- Purpose: carries a lashing eye at each front corner of a tracked carrier, where the eye reaches out past the end of the frame.
- Datum: the frame's front corner; x forward, z up from the top of the side tube.
- The side tube is 60 high (z 0 to -60), with a flat outer face that ends at x 0.
- The eye is a U of 14 mm round bar, with upright legs at x -24 and x 28. The legs end at z -42, and the arch's centre line rises to z 46.
- Each eye is pulled with up to 6 kN when the machine is braked on a trailer. The strap pulls forward or back along the machine's side.
- All joints are welded; weather and road salt.
- Make 120 a year.

One leg of the eye has no frame behind it, so the bracket must carry it in the air. A flat plate on the tube's outer face does that with one cut and no bend.

I make it 136 x 76 x 6 mm in S235. It reaches from x -98 to x 38: 98 mm lie on the tube, and the front edge passes the outer leg by 3 mm. A pull at the top of the arch tips the eye, and puts 6,000 x 70 / 52 = 8.1 kN on that leg, 28 mm from the tube's end. The plate bends edgewise at 8,100 x 28 / 5,780 = 39 MPa and is twisted at 8,100 x 10 / 912 = 89 MPa, which S235 stands.

The top edge is at z -7, so each leg has 35 mm of weld. The lower edge hangs 23 mm below the tube, which gives a corner for a weld along its underside. Corners are rounded to 6 mm.

The model, in CadQuery:

```python
"""Corner bracket, drawn flat.

The origin is the middle of the face that lies on the tube, at x -30, z -45 from the frame's front corner.
On the machine the plate's y points up, and its z outward.
"""

import cadquery as cq

CORNER_SIZE = (136, 76, 6)


def flat(w, h, t, radius):
    return cq.Workplane("XY").box(w, h, t, centered=(True, True, False)).edges("|Z").fillet(radius)


result = flat(*CORNER_SIZE, radius=6)
```
